- Closes the tail of a drone's body and carries its pusher motor.
- Datum: the motor's axis.
- Body: an ASA shell tapering aft; inside, at this station, it is about 75 mm wide and 70 mm high. The plate is bonded in.
- Motor mount: a plate lying on the rear face, 52 mm across its round middle, held by four M3 screws on a 57 mm circle at 45°. The screws come from behind; their nuts have a 4.2 mm barrel, 1.5 mm long.
- Four M4 screw heads, 7 mm across and 4 mm high, stand forward from the mount on a 30 mm circle.
- Three 3 mm motor leads pass 15 mm below the axis.
- Loads: 50 N of thrust at standstill, 1.2 N m of torque. The motor runs warm.
- 200 a year.

The plate sits against a warm motor and is clamped by small screws, so I want something that neither softens nor crushes. Phenolic laminate, 3 mm thick, does neither, and a flat outline is quickly milled from sheet without tooling, with the dust drawn off. A laser would char the edges, where nuts and glue must hold, and give off phenol and formaldehyde.

One round opening of 41 mm passes everything in the middle. The M4 heads reach 15 + 3.5 = 18.5 mm from the axis, so they have 2 mm to spare, and the leads come through below the shaft. The mount's 52 mm disc overlaps the opening by 5.5 mm all round and shuts it.

Four 4.2 mm holes take nuts pressed in from the front, since nobody can hold a spanner inside the closed body. Between each nut and the opening 5.9 mm of laminate remains. Torque loads each screw by 1.2 / 0.0285 / 4 = 10.5 N, which is slight. The outline follows the shell at the plate's rear face, less 0.2 mm, so the joint runs round the whole edge. That edge is square while the shell tapers, so the gap grows to about 1 mm at the front face and takes a thickened, gap-filling epoxy.

CAD program (build123d, mm):

```python
"""Firewall, about its middle plane: x across, y up, z forward. The motor's axis is at x = 0, y = 252."""

import math
from build123d import *

GLUE = 0.1
SEAM = 0.085  # half the bond line between two half shells
PLY = 3
LAP = (12, 0.5)  # a strip inside each long seam, half on either shell
DRAFT = 0.03  # slope of a shell's sides at the parting
POD_CAGE = (
    (3, 14, 14, 14, 2, 2), (6, 21, 20, 20, 2, 2), (17, 35, 31, 30, 2, 2), (52, 56, 48, 46, 2.1, 2.1),
    (125, 77, 73, 69, 2.2, 2.3), (220, 88, 91, 85, 2.3, 2.6), (320, 89, 101, 92, 2.6, 2.9), (430, 90, 104, 95, 3.2, 3),
    (540, 90, 99, 98, 3.5, 3), (640, 90, 87, 100, 3.4, 3), (725, 88, 72, 93, 3.1, 2.8), (790, 70, 58, 68, 2.7, 2.5),
    (860, 49, 44, 46, 2.3, 2.2), (920, 30, 29, 29, 2, 2))
POD_WALL = 1.2
NOSE_Z, POD_RISE = 220, 2  # the parting rises aft by this angle
POD = Pos(0, 0, NOSE_Z) * Rot(POD_RISE, 0, 0)
FIREWALL_Y = 893
BROACHING_NUT = (3, 4.2, 1.5, 5.6, 1.5)
BOOM_CAGE = (
    (108, 2, 2, 2, 2, 2), (108.5, 11, 11, 9, 2.2, 2), (115, 24, 23, 17, 2.6, 2.2), (136, 35, 27, 22, 3, 2.4),
    (185, 35, 27, 23, 3, 2.4), (235, 28, 26, 23, 3, 2.4), *((y, 27, 26, 23, 3, 2.4) for y in (290, 360, 450, 560, 670, 760, 830)),
    (880, 32, 27, 23, 3, 2.4), (925, 35, 27, 23, 3, 2.4), (965, 27, 25, 20, 2.7, 2.3),
    *((y, 13.8, 13.8, 13.8, 2, 2) for y in (1000, 1016, 1026, 1034)))
LAP_RUN = {POD_CAGE: (40, 885), BOOM_CAGE: (128, 962)}  # of the seam strips
PUSHER_Z = 252
PUSHER_MOUNT_CIRCLE = 57
PUSHER_MOUNT_PITCH = PUSHER_MOUNT_CIRCLE / math.sqrt(2)


def tan(degrees):
    return math.tan(math.radians(degrees))


def cos(degrees):
    return math.cos(math.radians(degrees))


def cage_row(cage, t):
    """The section at t (0 to 1) of the cubic B-spline that a cage of control sections spans."""
    spans = len(cage) - 3
    knots = [0] * 3 + [k / spans for k in range(spans + 1)] + [1] * 3
    first = min(int(t * spans), spans - 1)
    rows = [list(row) for row in cage[first:first + 4]]
    for level in (1, 2, 3):
        for j in range(3, level - 1, -1):
            share = (t - knots[first + j]) / (knots[first + j + 4 - level] - knots[first + j])
            rows[j] = [a + (b - a) * share for a, b in zip(rows[j - 1], rows[j])]
    return rows[3]


def solve(rising, value):
    """Where between 0 and 1 a rising function has this value."""
    low, high = 0, 1
    for _ in range(36):
        t = (low + high) / 2
        low, high = (t, high) if rising(t) < value else (low, t)
    return t


def cage_at(cage, station):
    return solve(lambda t: cage_row(cage, t)[0], station)


def hull_ring(cage, t, side, inset, slide=False):
    """Points round the upper (1) or lower (-1) half of a section, inset square to the surface; slide lets it move along y into a closed nose."""
    def ring(at):
        y, half, up, down, n_up, n_down = cage_row(cage, at)
        high, n = (up, n_up) if side > 0 else (down, n_down)
        for k in range(17):
            c, s = math.cos(k * math.pi / 16), abs(math.sin(k * math.pi / 16))
            r = (abs(c) ** n + s ** n) ** (-1 / n)
            yield Vector((half - DRAFT * high * r * s) * r * c, y, high * r * s), Vector(math.copysign(abs(c) ** (n - 1), c) / half, 0, s ** (n - 1) / high).normalized()

    here = list(ring(t))
    slopes = [(b - a).dot(normal) / (b.Y - a.Y) for (a, normal), (b, _) in zip(here, ring(t + 1e-5))]
    mean = sum(slopes) / len(slopes)
    shift = slide * inset * mean / math.hypot(1, mean)
    points = [p + normal * (shift * s - inset * math.hypot(1, s)) for (p, normal), s in zip(here, slopes)]
    return [Vector(p.X, p.Y + shift, side * (p.Z + SEAM * (cage is POD_CAGE))) for p in points]


def arch(points, across):
    """The curve through half a section, which leaves and meets the parting with its draft."""
    step, lean = (points[1] - points[0]).length, Vector(-math.copysign(DRAFT, points[0].X), 0, 0)
    return Edge.make_spline(points, [(lean + Vector(across) * way) * step for way in (1, -1)], parameters=list(range(len(points))), scale=False)


def upright_ring(cage, y, side, inset):
    """Half a section in the upright plane at y; the pod's own sections lean with its parting."""
    ring_at = lambda at: hull_ring(cage, cage_at(cage, at), side, inset)
    if cage is not POD_CAGE:
        return ring_at(y)
    return [(POD * Pos(ring_at(y / cos(POD_RISE) + p.Z * tan(POD_RISE))[k])).position for k, p in enumerate(ring_at(y))]


def bulkhead(cage, y, wall, thick=PLY):
    """The face (x, z) that fits inside a hull from y on, less the bond line, and passes between its seam strips."""
    rings = {side: [upright_ring(cage, at, side, wall + GLUE) for at in (y, y + thick)] for side in (1, -1)}
    corners = [ring[0] for pair in rings.values() for ring in pair]
    half, middle = min(p.X for p in corners), sum(p.Z for p in corners) / 4
    inner = lambda pair: min(pair, key=lambda p: math.hypot(p.X, p.Z - middle))
    face = Face(Wire([arch([Vector(half, middle), *(Vector(p.X, p.Z) for p in map(inner, list(zip(*pair))[1:-1])), Vector(-half, middle)], (0, side, 0))
                      for side, pair in rings.items()]))
    if not LAP_RUN[cage][0] < y < LAP_RUN[cage][1]:
        return face
    between = min(p.X for at in (y, y + thick) for p in lap_edge(cage, at, wall + LAP[1] + 2.5 * GLUE))
    return face & Face.make_rect(2 * between, 1000)


def lap_edge(cage, y, inset):
    """Three points across the left seam of a hull."""
    lower, upper = (arch(hull_ring(cage, cage_at(cage, y), side, inset), (0, 0, side)) for side in (-1, 1))
    reach = lambda edge: edge.position_at(LAP[0] / 2, position_mode=PositionMode.LENGTH)
    return reach(lower), (lower @ 0 + upper @ 0) / 2, reach(upper)


def grid(pitch_x, pitch_y, x=0.0, y=0.0):
    return [(x + i * pitch_x / 2, y + j * pitch_y / 2) for i in (1, -1) for j in (1, -1)]


def plate(sketch, thick):
    """A flat piece, about its middle plane."""
    with BuildPart() as piece:
        extrude(sketch, amount=thick / 2, both=True, dir=(0, 0, 1))
    return piece.part


def windows(*outlines):
    """A sketch of rounded windows."""
    with BuildSketch() as sketch:
        for middle, width, length, radius in outlines:
            with Locations(middle):
                if width == length == 2 * radius:
                    Circle(radius)
                elif radius:
                    RectangleRounded(width, length, radius)
                else:
                    Rectangle(width, length)
    return sketch.sketch


def round_window(middle, d):
    return middle, d, d, d / 2


def frame_plate(y, top, *openings):
    """A pod frame, cut off at a height"""
    with BuildSketch() as sketch:
        add(bulkhead(POD_CAGE, y, POD_WALL + 0.11 * (y == FIREWALL_Y)))
        with Locations((0, top)):
            Rectangle(200, 200, align=(Align.CENTER, Align.MIN), mode=Mode.SUBTRACT)
        add(windows(*openings), mode=Mode.SUBTRACT)
    return plate(sketch.sketch, PLY)


nuts = [round_window(at, BROACHING_NUT[1]) for at in grid(PUSHER_MOUNT_PITCH, PUSHER_MOUNT_PITCH, y=PUSHER_Z)]

result = frame_plate(FIREWALL_Y, 400, round_window((0, PUSHER_Z), 41), *nuts)
```
